- Turns the steering horn of a small servo and its angle sensor, 90 degrees each way; 0.15 N m at stall, 10 N across the horn.
- Heights in mm from the gear's underside. At mid-travel the sensor's flat faces +x, midway between the stops; the driving pinion lies toward -x.
- Driving pinion: 7 teeth, module 0.5, 4.65 over the tips, 7 away, teeth from -0.3 to 5.15. Reduction 3:1.
- Sensor shaft from below, on the axis: diameter 1.4, end at 4.5, flat 0.4 off centre from 1.9 up. It must turn without play and take no end push.
- Under the gear, loose on the sensor shaft: the hub of another gear, 2.3 across, up to -0.05. It takes any push on the horn.
- Bush: bore 6.0, 5.2 to 6.8, in a boss 8.5 across that starts at 5.2.
- Travel stops: two lugs, radii 3.95 to 6.4, heights 5.2 to 6.1, facing 115.7 degrees each side of mid-travel. Ceiling at 6.1.
- Horn: 25-tooth spline, 5.9 over the tips, above 7.4; 2 mm thread-forming screw.
- Make 200,000 a year.

Wheel, shaft, spline and stop are one acetal moulding, because any joint between them would have to carry the full 0.15 N m.

- Wheel: 21 teeth, 5 mm wide. At stall they take 150 / 5.25 = 29 N.
- Journal: 5.96 mm, for 0.04 mm of play in the bush. A 6.8 mm shoulder takes the thrust under it.
- Stop: with only 180 degrees of travel, some teeth never mesh. A tab fills three of them and rises outside the bush's boss to 5.95 mm. Being 51.4 degrees wide, it meets the lugs at exactly 90 degrees.
- Sensor socket: round for the first 2 mm to guide the shaft, then D-shaped and 0.03 mm tight on the flat. It is 4.8 mm deep, so the shaft's end stays free.
- A ring-shaped pocket from below leaves walls of about 1.3 mm, so the wheel shrinks evenly.
- The spline is 4.1 mm long, with a 1.6 mm pilot for the screw.

The model, in CadQuery:

```python
"""Output gear."""

from math import acos, cos, degrees, hypot, pi, radians, sin, sqrt, tan
import cadquery as cq

H_TOP = 31
PLAY = 0.1  # at guides, and where faces must not meet
LEAD_IN, SMALL_LEAD_IN = 0.3, 0.15
PIN_CENTRES = 7
PRESSURE_ANGLE, TIP_CLEARANCE = 20, 0.3  # degrees, and a share of the module


class MESH_4:
    """Third gear to output"""
    centres, module = PIN_CENTRES, 0.5
    pinion, wheel = 7, 21
    shift, backlash = 0.2, 0.05
    pinion_tip, wheel_tip = 4.65, 11.1
    way = 0  # from pinion to wheel, degrees off +x


FACE_1, FACE_2, FACE_3, FACE_4 = 0.8, 1, 2.3, 5  # wheel widths
WHEEL_GAP, OUTPUT_GAP = 0.4, 0.3  # between wheels that overlap; end float and tilt leave 0.13 and 0.09
END_PLAY = 0.05
GATES, WELL_D, WELL_DEPTH = 3, 1.2, 0.25  # wells under each wheel, in which the gates break off
OUTPUT_WELL_R = 3.5
H_DECK = 18.4
PIN_BOSS_H = 0.2
H_GEAR_1 = H_DECK + PIN_BOSS_H + END_PLAY
H_GEAR_2 = H_GEAR_1 + FACE_1 + WHEEL_GAP
H_GEAR_3 = H_GEAR_2 + FACE_2 + WHEEL_GAP
H_OUTPUT = H_GEAR_3 + FACE_3 + OUTPUT_GAP
ROOF_T = 1.05
BUSH_BOSS_D, BUSH_BOSS_H = 8.5, 0.9
H_CEILING = H_TOP - ROOF_T
H_BUSH_BOSS = H_CEILING - BUSH_BOSS_H
JOURNAL_D = 5.96
SPLINE_D, SPLINE_ROOT_D, SPLINE_TEETH, SPLINE_L = 5.9, 5.5, 25, 4.1  # teeth
H_SHAFT_END, SHAFT_END_CHAMFER = 35.7, 0.4
HORN_PILOT_D, HORN_PILOT_DEPTH = 1.6, 5.5
OUTPUT_POCKET_D, OUTPUT_POCKET_DEPTH = (3.9, 6.3), 3.4
TAB_ANGLE = 3 * 360 / MESH_4.wheel
STOP_GAP = 0.15
SOCKET_DEPTH, SOCKET_ROUND, SOCKET_PINCH = 4.5, 2, 0.03  # on the potentiometer's shaft: round first, then tight on its flat
BUSH_D = 7
BUSH_CHAMFER = 0.1
H_BUSH = H_BUSH_BOSS
POT_SHAFT_D, POT_FLAT = 1.4, 0.4


def polar(radius, angle):
    return radius * cos(radians(angle)), radius * sin(radians(angle))


def involute(angle):
    return tan(angle) - angle


def toothing(mesh, teeth, shift, tip_d, mate_tip_d, first):
    """Outline of an involute spur gear with full-round roots and a tooth at the angle first; each of a pair gives half the backlash."""
    alpha, step = radians(PRESSURE_ANGLE), 360 / teeth
    pitch_r = mesh.module * teeth / 2
    base_r, tip_r = pitch_r * cos(alpha), tip_d / 2
    root_r = mesh.centres - mate_tip_d / 2 - TIP_CLEARANCE * mesh.module
    thickness = mesh.module * (pi / 2 + 2 * shift * tan(alpha)) - mesh.backlash / 2

    def half(radius):
        return degrees(thickness / (2 * pitch_r) + involute(alpha) - involute(acos(min(base_r / radius, 1))))

    round_r = mesh.module / 2
    for _ in range(20):  # the round that touches the root circle and both flanks
        round_r = (round_r + base_r * radians(step / 2 - half(root_r + round_r))) / 2
    foot_r = hypot(base_r, max(sqrt(max((root_r + round_r) ** 2 - base_r ** 2, 0)) - round_r, 0))
    middle_r = foot_r + (tip_r - foot_r) * 0.45
    outline = cq.Workplane("XY").moveTo(*polar(foot_r, first - half(foot_r)))
    for k in range(teeth):
        at = first + k * step
        outline = (
            outline
            .threePointArc(polar(middle_r, at - half(middle_r)), polar(tip_r, at - half(tip_r)))
            .threePointArc(polar(tip_r, at), polar(tip_r, at + half(tip_r)))
            .threePointArc(polar(middle_r, at + half(middle_r)), polar(foot_r, at + half(foot_r)))
            .threePointArc(polar(root_r, at + step / 2), polar(foot_r, at + step - half(foot_r)))
        )
    return outline.close()


def wheel_outline(mesh):
    """A gap faces the pinion."""
    alpha, teeth = radians(PRESSURE_ANGLE), mesh.pinion + mesh.wheel
    working = acos(mesh.module * teeth * cos(alpha) / (2 * mesh.centres))
    both_shifts = teeth * (involute(working) - involute(alpha)) / (2 * tan(alpha))
    return toothing(mesh, mesh.wheel, both_shifts - mesh.shift, mesh.wheel_tip, mesh.pinion_tip, mesh.way + 180 + 180 / mesh.wheel)


def cone(bottom_r, top_r, height, z=0):
    return cq.Workplane(obj=cq.Solid.makeCone(bottom_r, top_r, height, cq.Vector(0, 0, z)))


def gate_wells(radius):
    """Sunk into a wheel's underside, so that no gate stands above it"""
    well = cone(WELL_D / 2, (WELL_D - WELL_DEPTH) / 2, WELL_DEPTH).val()
    return cq.Workplane("XY").polarArray(radius, 0, 360, GATES).eachpoint(lambda loc: well.moved(loc))


def sector(inner_r, outer_r, start, end):
    middle = (start + end) / 2
    return (
        cq.Workplane("XY")
        .moveTo(*polar(inner_r, start))
        .lineTo(*polar(outer_r, start))
        .threePointArc(polar(outer_r, middle), polar(outer_r, end))
        .lineTo(*polar(inner_r, end))
        .threePointArc(polar(inner_r, middle), polar(inner_r, start))
        .close()
    )


height = H_SHAFT_END - H_OUTPUT
step = 360 / SPLINE_TEETH
middle_r = (SPLINE_D + SPLINE_ROOT_D) / 4
spline = cq.Workplane("XY", origin=(0, 0, height - SPLINE_L)).moveTo(*polar(middle_r, -0.25 * step))
for k in range(SPLINE_TEETH):
    for d, at in ((SPLINE_D, 0), (SPLINE_ROOT_D, 0.5)):
        spline = spline.threePointArc(polar(d / 2, (k + at) * step), polar(middle_r, (k + at + 0.25) * step))
end_r = SPLINE_D / 2 - SHAFT_END_CHAMFER
spline = spline.close().extrude(SPLINE_L).intersect(cone(end_r + SPLINE_L, end_r, SPLINE_L, height - SPLINE_L))

gear = wheel_outline(MESH_4).extrude(FACE_4)
gear = gear.union(cq.Workplane("XY").circle(BUSH_D / 2 - BUSH_CHAMFER).extrude(H_BUSH - END_PLAY - H_OUTPUT))  # thrust shoulder

# Stop tab: it fills the gaps of teeth that never mesh, and rises outside the bush's boss
for inner_r, top in ((JOURNAL_D / 2, FACE_4), (BUSH_BOSS_D / 2 + PLAY, H_CEILING - STOP_GAP - H_OUTPUT)):
    gear = gear.union(sector(inner_r, MESH_4.wheel_tip / 2, -TAB_ANGLE / 2, TAB_ANGLE / 2).extrude(top))
gear = gear.union(cq.Workplane("XY").circle(JOURNAL_D / 2).extrude(height - SPLINE_L)).union(spline)

# cored for an even wall
pocket = cq.Workplane("XY").circle(OUTPUT_POCKET_D[1] / 2).circle(OUTPUT_POCKET_D[0] / 2).extrude(OUTPUT_POCKET_DEPTH)
gear = gear.cut(pocket).cut(gate_wells(OUTPUT_WELL_R))

# Socket that turns the potentiometer; its floor stays off the shaft's end
socket_r = POT_SHAFT_D / 2
flat_x = POT_FLAT - SOCKET_PINCH
flat_y = sqrt(socket_r ** 2 - flat_x ** 2)
socket = (
    cq.Workplane("XY")
    .moveTo(flat_x, -flat_y)
    .lineTo(flat_x, flat_y)
    .threePointArc((-socket_r, 0), (flat_x, -flat_y))
    .close()
    .extrude(SOCKET_DEPTH + LEAD_IN)
)
gear = (
    gear.cut(socket)
    .cut(cq.Workplane("XY").circle(socket_r).extrude(SOCKET_ROUND))
    .cut(cone(socket_r + SMALL_LEAD_IN, socket_r, SMALL_LEAD_IN))
    .cut(cone(socket_r, POT_FLAT / 2, socket_r - POT_FLAT / 2, SOCKET_ROUND))
)

# Pilot for the horn's screw
gear = (
    gear.cut(cq.Workplane("XY", origin=(0, 0, height)).circle(HORN_PILOT_D / 2).extrude(-HORN_PILOT_DEPTH))
    .cut(cone(HORN_PILOT_D / 2, HORN_PILOT_D / 2 + LEAD_IN, LEAD_IN, height - LEAD_IN))
)

result = gear
```
